The digging edge of a toy excavator bucket needs designing.
- It spans two cheeks, 42 mm apart and 2.5 mm thick. Each has a slot of 8.7 × 2.8 mm, which is the datum: measure forward from its centre.
- The cheeks end at 16.2 mm. The edge has to bite into rice and beads ahead of them.
- Behind, another 2.5 mm plate joins at a fold of 36°; the middles of the two meet at −15.6 mm.
- With the arm stretched out and blocked while an adult pushes, the tips take about 13 N square to the plate.
- Children touch it, so there may be no sharp points.
- The bucket is built and opened with a screwdriver only. Its screws are 2.3 × 6 mm, with a 6 mm washer head.
- The run is 20,000 a year.

Six teeth at 7 mm pitch fill the 42 mm width exactly, so there are no odd gaps at the cheeks. They are cut as 5 mm triangles and rounded to 0.8 mm at the tips, which leaves them about 4.4 mm high and safe to touch. The tips reach 18.9 mm, some 2.7 mm past the cheeks.

The 13 N at the tips tries to turn the plate in its slots: 13 × 18.9 = 246 N·mm, or 123 at each end. Over a tab 8.4 mm wide that is a couple of about 15 N. A screw in a 1.7 mm slit through each tab keeps the shoulders tight against the cheeks.

The rear edge stops 0.6 mm short of the fold. Plates of 2.5 mm at 36° need 1.25 × tan 18° = 0.41 mm, so they don't collide. The piece is laser-cut plywood, teeth included, in one pass.

CAD program (build123d, mm):

```python
"""Bucket lip."""

from build123d import *

PLY = 2.5  # basswood model plywood
TAB_H = 2.3  # ends under the face, so that a screw's head bears on the slotted plate
TAB_LEAD = 0.4
SCREW_TAB = 8.4  # a tab that is slit for a screw
SLIT_W = 1.7  # a screw cuts its thread into both cheeks of the slit
SLIT_DEPTH = 4  # from the shoulder
BUCKET_GAP = 42
LIP_L, LIP_SCREW_AT = 34.5, 15
TEETH, TOOTH_H, TOOTH_TIP = 6, 5, 0.8


def tab(width):
    """A tab on a shoulder that runs along X, pointing to +Y."""
    with BuildSketch() as tongue:
        Rectangle(width, TAB_H, align=(Align.CENTER, Align.MIN))
        chamfer(tongue.vertices().group_by(Axis.Y)[-1], TAB_LEAD)
    return tongue.sketch


def screw_slit():
    """The slit through a tab and on past its shoulder."""
    with BuildSketch() as cut:
        with Locations((0, -SLIT_DEPTH)):
            Rectangle(SLIT_W, SLIT_DEPTH + TAB_H, align=(Align.CENTER, Align.MIN))
    return cut.sketch


def shoulders(gap):
    """Both shoulders of a plate that stands between two sides."""
    return [Pos(0, gap / 2), Pos(0, -gap / 2) * Rot(0, 0, 180)]


tongue, slit = tab(SCREW_TAB), screw_slit()
pitch, root = BUCKET_GAP / TEETH, LIP_L - LIP_SCREW_AT - TOOTH_H
with BuildPart() as lip:
    with BuildSketch() as outline:
        with Locations((-LIP_SCREW_AT, 0)):
            Rectangle(LIP_L - TOOTH_H, BUCKET_GAP, align=(Align.MIN, Align.CENTER))
        with GridLocations(0, pitch, 1, TEETH):
            Polygon((root, -pitch / 2), (root + TOOTH_H, 0), (root, pitch / 2), align=None)
        fillet(outline.vertices().group_by(Axis.X)[-1], TOOTH_TIP)
        with Locations(*shoulders(BUCKET_GAP)):
            add(tongue)
            add(slit, mode=Mode.SUBTRACT)
    extrude(amount=PLY)

result = lip.part
```
